A positioner's outer towers stand off-centre on their carriages. Design the plate between, light and identical for both ends (turned half round); 80 a year. Datum, in mm: the cross stage's centre, x toward the carriage, z from the carriage's top.

- Carriage: top from x = 1 to 54, y ±30. M4 threads at x = 17.5 and 37.5, y ±22.5, for ISO 7380 screws with heads 2.2 high. Pins of 2, standing 2.7 high, at (14, -11) and (41, 11).
- Cross stage: 32 x 82, seated at z = 5.5. M2 screws from above at (±13.1, ±36.5); holes for 2 mm pins, 3.5 deep, at (13, ±30). Screw heads hang 0.7 below it within x = -8 to 5.1, y ±38.1.
- A neighbouring carriage, equally high, slides underneath to x = -5.5.
- A 2 mm key must reach a set screw (M4, flush with the carriage's top) from above at (6.5, -17.3) or, at the other end, (48.5, 17.3).
- Load: 10 N down at x = -29.

The plate has a 32 x 82 pad under the stage and a wing 60 wide over the carriage. It is milled from 6061 aluminium to keep the moving mass low.

Left of x = 0 the underside is relieved by 0.5, so the neighbouring carriage passes without rubbing. A pocket 1 deep in the top clears the hanging screw heads by 0.3, and it is long enough for either end. That leaves 4 mm of metal beside the seat. There 10 N x 29 mm gives 290/(79 x 4²/6) = 1.4 MPa.

Two M4 heads lie partly under the stage, so all four are sunk 3.5 deep, with 2 mm below them. The lower pin holes are 2.03 wide, to slip over the carriage's pins. The upper ones have a step 2.3 down, on which a 5 mm pin stands 2.7 proud.

A 4.5 hole admits the key at one end; at the other the wing stops at x = 46, 0.5 short of the M4 screw, which begins at x = 46.5. A wing out to x = 47 would clear the screw's socket but cover 0.5 of its rim: it could be turned in, but not backed off above the carriage's top. There is also a groove under the wing and a shallow field on top.

The part in CadQuery (millimetres):

```python
"""Outer saddle."""

import cadquery as cq

SEATS = {1.6: (2, 3.4, 1.7), 2: (2.2, 4.2, 2.2), 4: (4.5, 8, 3.5)}  # by thread: clearance hole, counterbore, its depth
CORNER_R = 2.2
PIN_D, PIN_DEEP = 2, 3.5  # ISO 2338 m6 in holes reamed H7
PIN_PILOT = 1.7  # a pin with nothing under it stands on the step from this pilot hole
PIN_SLIP = 2.03  # oversize dowel reamer: the storey above slips over its two dowels
DOWEL_IN = 2.3
PASSING = 0.5  # the relief above the neighbouring carriage
CAR_W = 60
CAR_PITCH = 73.5
CAR_GRID = (20, 45, 2, 2)  # M4, as on a wide miniature block size 15
CAR_DOWELS = [(-13.5, -11), (13.5, 11)]
LANE_Y = -17.3  # the set screw's y from the carriage's centre
SADDLE_T, SADDLE_REACH, STAGE_PITCH = 5.5, 46, 46  # the wing ends 0.5 short of the set screw at x = 48.5
SADDLE_SHIFT = CAR_PITCH - STAGE_PITCH
DUCT_X, DUCT_W, DUCT_H = 31, 2.5, 3.5
FIELD, FIELD_DEEP = (33, -17, 37.5, 17), 0.8
HEAD_ROOM, HEAD_ROOM_DEEP = (-9, -39.5, 7, 39.5), 1  # for the screw heads that hang below the cross stage
STAGE_W = 32
STAGE_L = 82
BASE_GRID, BASE_DOWELS = (26.2, 73, 2, 2), [(13, -30), (13, 30)]
X_CUP = -21
PRELOAD_D = 4
KEY_HOLE = (SADDLE_SHIFT + X_CUP, LANE_Y)
UP = (True, True, False)


def pocket(bay, z0, z1, radius=CORNER_R):
    x0, y0, x1, y1 = bay
    return (
        cq.Workplane("XY", origin=((x0 + x1) / 2, (y0 + y1) / 2, z0))
        .rect(x1 - x0, y1 - y0)
        .extrude(z1 - z0)
        .edges("|Z")
        .fillet(radius)
    )


SADDLE_OUTLINE = [(-STAGE_W / 2, -STAGE_L / 2), (STAGE_W / 2, -STAGE_L / 2), (STAGE_W / 2, -CAR_W / 2), (SADDLE_REACH, -CAR_W / 2),
                  (SADDLE_REACH, CAR_W / 2), (STAGE_W / 2, CAR_W / 2), (STAGE_W / 2, STAGE_L / 2), (-STAGE_W / 2, STAGE_L / 2)]

# plate, rounded in its two inner corners
saddle = (
    cq.Workplane("XY")
    .polyline(SADDLE_OUTLINE)
    .close()
    .extrude(SADDLE_T)
    .edges("|Z")
    .edges(cq.selectors.BoxSelector((STAGE_W / 2 - 1, -CAR_W / 2 - 1, 0), (STAGE_W / 2 + 1, CAR_W / 2 + 1, SADDLE_T)))
    .fillet(CORNER_R)
)
saddle = saddle.cut(pocket(HEAD_ROOM, SADDLE_T - HEAD_ROOM_DEEP, SADDLE_T))

# screws and dowels of the car
saddle = (
    saddle.faces(">Z")
    .workplane(origin=(SADDLE_SHIFT, 0, SADDLE_T))
    .rarray(*CAR_GRID)
    .cboreHole(*SEATS[4])
)
saddle = saddle.cut(
    cq.Workplane("XY", origin=(SADDLE_SHIFT, 0, 0))
    .pushPoints(CAR_DOWELS)
    .circle(PIN_SLIP / 2)
    .extrude(PIN_DEEP)
)

# screws and dowels of the base, and the key hole
saddle = saddle.faces(">Z").workplane(origin=(0, 0, SADDLE_T)).rarray(*BASE_GRID).hole(2)
saddle = (
    saddle.faces(">Z")
    .workplane(origin=(0, 0, SADDLE_T))
    .pushPoints(BASE_DOWELS)
    .cboreHole(PIN_PILOT, PIN_D, DOWEL_IN)
)
saddle = (
    saddle.faces(">Z")
    .workplane(origin=(0, 0, SADDLE_T))
    .pushPoints([KEY_HOLE])
    .hole(SEATS[PRELOAD_D][0])
)

# relief below, field and duct
saddle = (
    saddle.cut(cq.Workplane("XY", origin=(-STAGE_W / 2, 0, 0)).box(STAGE_W, STAGE_L, PASSING, centered=UP))
    .cut(pocket(FIELD, SADDLE_T - FIELD_DEEP, SADDLE_T))
    .cut(cq.Workplane("XY", origin=(DUCT_X, 0, 0)).box(DUCT_W, CAR_W, DUCT_H, centered=UP))
)

result = saddle
```
